The camera head's printed rear cover must be rain-tight against its cast housing, and come off for service without glue. 100 a year.

Measure from the middle of the housing's flat underside.

- The joint's outline is 228 mm wide and 123 mm high. It has a flat bottom, upright sides, and a roof that falls 12° to either side from a crown of 300 mm radius. The other corners have 18 mm radius.
- Both rims are 4 mm wide, flush with the outline.
- Eight M4 screws: ±103 mm at 45 and 83 mm up, ±38 mm at 112.5 mm, ±45 mm at 9 mm.
- Round each screw the cover has a pad, 7 mm in diameter and 1.3 mm high, that seats on the housing. Rain can reach the screws' heads.
- Behind the foam at each screw the cover is solid to 17 mm in diameter, but the housing has only a lug: 9 mm wide at the four side screws, 10 mm at the others.

The cover is plastic and only 4 mm thick, so the seal must not need much force.

The pads hold the joint open by 1.3 mm, as long as the screws don't crush them. Each pad is printed PA12 and bears on 22.6 mm² round its 4.5 mm hole. A torque of 0.5 N m, above the drag of the thread's nylon patch, gives about 0.5 / (0.2 × 0.004) = 625 N, or 28 MPa; PA12 yields at some 45 MPa, which 0.8 N m would reach. So tighten to 0.5 N m more than that drag, which is felt as the screw runs in. A closed-cell foam 2 mm thick is then squeezed by 35%. It takes up an uneven printed rim with little force, where solid rubber would bow the cover between its screws.

The band follows the outline and is 6 mm wide: 4 mm on the rims and 2 mm to spare inward, so a slightly shifted gasket still covers them.

Water can also come in along the screws. At each one the band therefore grows into an eye of 14 mm with a 7 mm hole for the pad, which leaves a 3.5 mm ring of foam round it. The eyes also hold the gasket in place while the cover goes on.

The eyes alone don't seal the screws, though. The housing's lugs reach only 4.5 to 5 mm from the screws' axes, so just 1 to 1.5 mm of the 3.5 mm ring is squeezed, and a small error in casting or cutting takes most of that. So the cover's designer is asked for a bonded sealing washer M4, 7 mm in diameter and 1 mm thick, under each screw's head, which stops the water before it reaches the joint. It fits the cover's 8.5 mm wells, and an M4x12 screw still has 6 mm of thread in the housing. The head's model doesn't have these washers yet; they must be added before the head is built.

The gasket is cut by laser from sheet in one piece, with no joint that could leak and no tool to pay for.

The part in FreeCAD (millimetres):

```python
"""Camera gasket. It lies flat on z = 0, with y up the housing; the middle of the housing's underside is at (0, 82)."""

import math
import FreeCAD as App
import Part
from FreeCAD import Vector

SIDES = (1, -1)


def grid(dx, dy, centre=(0, 0)):
    """The four corners of a rectangular pattern."""
    return [(centre[0] + s * dx / 2, centre[1] + t * dy / 2) for s in SIDES for t in SIDES]


HEAD_Z = 82
HEAD_FRONT = -130
HEAD_BACK = 150
HEAD_HALF = 114
HEAD_CROWN = 216
ROOF_SLOPE = 12
ROOF_R = 300
HEAD_WIDEST = -66
ROOF_FALL = 3
REAR_CROWN = HEAD_CROWN - (HEAD_BACK - HEAD_WIDEST) * math.tan(math.radians(ROOF_FALL))
HEAD_ROWS = [(HEAD_FRONT, 102, 89, 213), (HEAD_WIDEST, HEAD_HALF, HEAD_Z, HEAD_CROWN), (HEAD_BACK, HEAD_HALF, HEAD_Z, REAR_CROWN)]  # x, half width, underside, crown
BACK_GASKET_T = 2
BACK_PAD = 7
RAIL_Y = 45
RIB_SCREWS, ROOF_SCREWS = grid(206, 38, (0, 146)), [(s * 38, 194.5) for s in SIDES]
RAIL_END_SCREWS = [(s * RAIL_Y, 91) for s in SIDES]
HEAD_BACK_SCREWS = RIB_SCREWS + ROOF_SCREWS + RAIL_END_SCREWS


def outline(corners):
    """A face through corners (u, v, radius)."""
    points = [Vector(u, v, 0) for u, v, radius in corners]
    arcs = []
    for i, here in enumerate(points):
        radius = corners[i][2]
        a = (here - points[i - 1]).normalize()
        b = (points(i + 1) if callable(points) else points[(i + 1) % len(points)]) - here
        b.normalize()
        half_turn = a.getAngle(b) / 2
        reach = radius * math.tan(half_turn)
        middle = here + (b - a).normalize() * (radius / math.cos(half_turn) - radius)
        arcs.append((here - a * reach, middle, here + b * reach))
    edges = []
    for before, arc in zip(arcs[-1:] + arcs, arcs):
        edges.append(Part.LineSegment(before[2], arc[0]).toShape())
        edges.append(Part.Arc(*arc).toShape())
    return Part.Face(Part.Wire(edges))


def rounds(points, d, length):
    """Round bosses that stand on z = 0."""
    return [Part.makeCylinder(d / 2, length, Vector(x, y, 0)) for x, y in points]


def head_section(half, low, crown, t=0):
    """The camera housing seen from the front, moved inward by t: flat underside, upright sides, crowned roof."""
    half, low, crown = half - t, low + t, crown - t
    corner_r, roof_r = 18 - t, ROOF_R - t
    slope = math.radians(ROOF_SLOPE)
    peak = crown + roof_r * (1 / math.cos(slope) - 1)
    eaves = peak - half * math.tan(slope)
    return [(-half, low, corner_r), (half, low, corner_r), (half, eaves, corner_r), (0, peak, roof_r), (-half, eaves, corner_r)]


up = Vector(0, 0, BACK_GASKET_T)
gasket = outline(head_section(*HEAD_ROWS[-1][1:])).extrude(up)
gasket = gasket.cut(outline(head_section(*HEAD_ROWS[-1][1:], 6)).extrude(up))
gasket = gasket.multiFuse(rounds(HEAD_BACK_SCREWS, 14, BACK_GASKET_T)).removeSplitter()
gasket = gasket.cut(Part.makeCompound(rounds(HEAD_BACK_SCREWS, BACK_PAD, BACK_GASKET_T)))

result = gasket.removeSplitter()
Part.show(result)
```
